The rear cap of a servo motor closes the encoder to IP65 and carries its cable socket. Origin: shaft axis at the mounting face; x rearward, z up, angles from +y.

- End shield: flat at x = 57.8, 34 mm pilot to x = 59.6, M2 threads on a 40 mm circle at 28°, 152°, 211° and 329°. A rubber gasket, 1 mm thick, must be squeezed by 20%.
- Encoder inside: 33.6 mm across up to x = 70.2; its plug and leads reach x = 79.
- Socket, PBT-GF30: base 16.8 x 23.2 mm at z = 22, centre x = 71.4, y = 4.8, turned -9°; spigot 6.6 x 11.2 x 1.5 mm below.
- Shield the screw head at y = -16.3, z = 16.3, which ends at x = 58.5.
- Keep 2.5 mm radius free for a key at y = z = 16.3 and y = z = -16.3.

Limits: x = 95, 22 mm sideways. About 80 °C; only cable pull loads it. 100,000 yearly.

The socket is PBT, so a cover of PBT-GF30 V0 can be welded to it ultrasonically, which seals the joint without a gasket. A tight weld needs an edge that melts first. The pad and the socket's base meet flat, and a window that cleared the spigot by 0.15 mm all round would leave no such edge. So the window is 6.1 x 10.7 mm, and the spigot overlaps it by 0.25 mm on every side. A 45° bevel, 0.5 mm deep, at the window's mouth centres the spigot, which comes to rest 0.25 mm down and melts its way in over its last 1.25 mm, until the base meets the pad. It is injection moulded along the shaft, with a slide from above for the roof and the socket's pad.

The body is a barrel of 20 mm radius with a 2.4 mm wall and 0.6° of draft, and ends at x = 82.4. It leaves a radius of about 3 mm free at the two key positions. A flat block on top carries a pad of 20.2 x 27 mm, with a window for the socket's spigot.

Four inner bosses take the M2 screws and centre the cover on the pilot, with 0.15 mm of play all round. Feet at the screws stand 0.8 mm high and touch the end shield, so the gasket stops at 20% squeeze however hard the screws are tightened. The heads sit in side notches, inside the cover's length.

An ear at x = 63 shields the screw head ahead of it.

CAD program (build123d, mm):

```python
"""Encoder cover."""

import functools
import math
from build123d import *

CORE_DRAFT = 1
SHORT_DRAFT = 1.5
BRACKET_END = 57.8
BRACKET_HALF = 19.95
COVER_PILOT_D = 34
COVER_START, LENGTH = 58.6, 82.4
FOOT_D = 7.6
FOOT_FROM_D = 37.8
COVER_R, COVER_HALF, COVER_TOP, BLOCK_HALF = 20, 19.9, 20.2, 13.2
BOSS_TOP, BOSS_BOTTOM, BOSS_SLOPE, BOSS_INSET = 11.9, -12.8, 9.4, 0.6
EAR_AT, EAR_T, EAR_R, COVER_EDGE_R, COVER_BLEND = 63, 2.9, 3, 0.6, 1.2
COVER_SCREW_CIRCLE = 40
COVER_NOTCH_R = 2.9
COVER_SCREW_SEATS = {152: 79.8, 211: 78.4, 28: 79.8, 329: 78.4}  # angle round the shaft: x of the seat
COVER_WALL, COVER_HOLE_D, COVER_PLAY, COVER_EDGE = 2.4, 2.4, 0.15, 0.4
COVER_DRAFT = 0.6
PAD, PAD_R, PAD_TOP = (20.2, 27), 3.2, 22
SIGNAL_AT, SIGNAL_TURN = (71.4, 4.8), -9
SIGNAL_SPIGOT = (6.6, 11.2, 1.5)
WELD_OVERLAP, WELD_BEVEL = 0.25, 0.5  # the window is smaller than the spigot by the overlap on each side; the bevel is at its mouth


def slope(degrees):
    return math.tan(math.radians(degrees))


def polar(diameter, degrees):
    return diameter / 2 * math.cos(math.radians(degrees)), diameter / 2 * math.sin(math.radians(degrees))


def across(x):
    """The plane across the shaft at x; its sketch coordinates are (y, z)."""
    return Plane.YZ.offset(x)


def outline(plane, corners):
    """A closed outline through corners (u, v) or (u, v, radius)."""
    with BuildSketch(plane) as sketch:
        with BuildLine():
            Polyline(*[c[:2] for c in corners], close=True)
        make_face()
        for u, v, radius in (c for c in corners if len(c) == 3):
            fillet(sketch.vertices().sort_by_distance((u, v, 0))[0], radius)
    return sketch.sketch


def turned(profile, axis=Axis.X):
    """A body of revolution from a profile of (place along the axis, diameter), with a radius where a corner is round."""
    with BuildPart() as body:
        revolve(outline(Plane.XY if axis == Axis.X else Plane.ZX, [(at, d / 2, *radius) for at, d, *radius in profile]), axis)
    return body.part


def cone(start, end, start_d, end_d):
    return turned([(start, 0), (start, start_d), (end, end_d), (end, 0)])


COVER_SCREWS = [polar(COVER_SCREW_CIRCLE, turn) for turn in COVER_SCREW_SEATS]


def cover_section(x, inset, top=None):
    """The barrel with its side panels and the block under the socket."""
    half, block = COVER_HALF - inset, BLOCK_HALF - inset
    panel = [(half, BOSS_BOTTOM + inset, 0.8), (half, BOSS_SLOPE - inset), (half - BOSS_INSET, BOSS_TOP - inset, COVER_BLEND)]
    with BuildSketch(across(x)) as section:
        Circle(COVER_R - inset)
        Rectangle(2 * half - 1, 2 * COVER_R, mode=Mode.INTERSECT)
        add(outline(Plane.XY, panel + [(-c[0], *c[1:]) for c in panel[::-1]]))
        Rectangle(2 * block, top or COVER_TOP + 2, align=(Align.CENTER, Align.MIN))
        fillet(section.vertices().filter_by(lambda corner: corner.Y > 0 and math.isclose(math.hypot(corner.X, corner.Y), COVER_R - inset, abs_tol=1e-4)), COVER_BLEND)
    return section.sketch


COVER_FLOOR = LENGTH - COVER_WALL
COVER_BOSS_R = (COVER_SCREW_CIRCLE - COVER_PILOT_D) / 2 - COVER_PLAY  # the four bosses centre the cover on its pilot
COVER_ROOF = Plane((COVER_START, 0, COVER_TOP), x_dir=(1, 0, slope(COVER_DRAFT)), z_dir=(-slope(COVER_DRAFT), 0, 1))  # rises to the rear: draft under the pad
SIGNAL_PLACE = Pos(*SIGNAL_AT, PAD_TOP) * Rot(0, 0, SIGNAL_TURN)


def cover_inset(x):
    return (x - COVER_START) * slope(COVER_DRAFT)


def cover_room_section(x, boss_r):
    inset = cover_inset(x)
    with BuildSketch(across(x)) as section:
        Circle(COVER_R - COVER_WALL - inset)
        with Locations((0, (COVER_TOP - 2 - inset) / 2)):
            RectangleRounded(2 * (BLOCK_HALF - 2 - inset), COVER_TOP - 2 - inset, 1)
        with Locations(*COVER_SCREWS):
            Circle(boss_r + inset, mode=Mode.SUBTRACT)
    return section.sketch


@functools.cache
def cover_room():
    with BuildPart() as room:
        ledge = min(COVER_SCREW_SEATS.values()) - 1.5
        loft([cover_room_section(x, COVER_BOSS_R) for x in (COVER_START, ledge)], ruled=True)
        loft([cover_room_section(x, COVER_NOTCH_R + 1.5) for x in (ledge, COVER_FLOOR)], ruled=True)
    return room.part


@functools.cache
def cover_window():
    """A shear joint for the ultrasonic weld: the bevel centres the socket's spigot, which then melts its way in."""
    with BuildPart() as window:
        for room, depth, draft in ((-WELD_OVERLAP, 4.5, CORE_DRAFT), (WELD_BEVEL - WELD_OVERLAP, WELD_BEVEL, 45)):
            with BuildSketch(SIGNAL_PLACE):
                RectangleRounded(SIGNAL_SPIGOT[0] + 2 * room, SIGNAL_SPIGOT[1] + 2 * room, 1 + room)
            extrude(amount=-depth, taper=draft)
    return window.part


@functools.cache
def cover_screw_holes():
    return [Pos(0, *spot) * cone(BRACKET_END, seat, COVER_HOLE_D + 2 * cover_inset(seat), COVER_HOLE_D) for spot, seat in zip(COVER_SCREWS, COVER_SCREW_SEATS.values())]


def ear_section(x, inset):
    outer = -COVER_HALF + BOSS_INSET + cover_inset(EAR_AT) + inset
    return outline(across(x), [(outer, BOSS_TOP - 0.8), (-BLOCK_HALF + 1, BOSS_TOP - 0.8), (-BLOCK_HALF + 1, COVER_TOP + 0.1), (outer, COVER_TOP + 0.1, EAR_R)])


def cover_ear():
    with BuildPart() as ear:
        loft([ear_section(EAR_AT, 0), ear_section(EAR_AT + EAR_T, 0.1)], ruled=True)
        fillet(ear.faces().sort_by(Axis.X)[0].edges().filter_by(GeomType.CIRCLE), COVER_EDGE_R)  # it runs on along the top and the side
    return ear.part


def screw_notch(y, z, seat):
    """Room for a cover screw's head, open to the side."""
    sections = []
    for x in (seat, LENGTH):
        radius = COVER_NOTCH_R + (x - seat) * slope(SHORT_DRAFT)
        with BuildSketch(across(x)) as section:
            with Locations((y + math.copysign(3, y), z)):
                SlotCenterToCenter(6, 2 * radius)
        sections.append(section.sketch)
    with BuildPart() as notch:
        loft(sections, ruled=True)
    return notch.part


@functools.cache
def socket_pad():
    with BuildPart() as pad:
        with BuildSketch(Plane((*SIGNAL_AT, PAD_TOP))):
            RectangleRounded(*PAD, PAD_R)
        extrude(amount=COVER_TOP - PAD_TOP, taper=-2 * SHORT_DRAFT)
        fillet(pad.edges().group_by(Axis.Z)[-1], COVER_EDGE_R)
        split(bisect_by=COVER_ROOF, keep=Keep.TOP)
    return pad.part


def joint_outline():
    """Where cover and bracket face each other."""
    return across(0).to_local_coords(cover_section(0, 0.1, BRACKET_HALF - 0.2))


def foot_spots(room):
    with BuildSketch() as spots:
        with Locations(*COVER_SCREWS):
            Circle(FOOT_D / 2 + room)
        Circle(FOOT_FROM_D / 2 - room, mode=Mode.SUBTRACT)
    return spots.sketch


@functools.cache
def make_encoder_cover():
    with BuildPart() as cover:
        loft([cover_section(x, cover_inset(x)) for x in (COVER_START, LENGTH)], ruled=True)
        add(cover_ear())
        split(bisect_by=COVER_ROOF, keep=Keep.BOTTOM)
        chamfer(cover.faces().sort_by(Axis.X)[-1].edges(), COVER_EDGE)
        add(socket_pad())
        with BuildSketch(across(BRACKET_END)):
            add(joint_outline())
            add(foot_spots(0), mode=Mode.INTERSECT)
        extrude(amount=COVER_START - BRACKET_END)
        add([screw_notch(*spot, seat) for spot, seat in zip(COVER_SCREWS, COVER_SCREW_SEATS.values())], mode=Mode.SUBTRACT)
        add([cover_room(), cover_window(), *cover_screw_holes()], mode=Mode.SUBTRACT)
    return cover.part


result = make_encoder_cover()
```
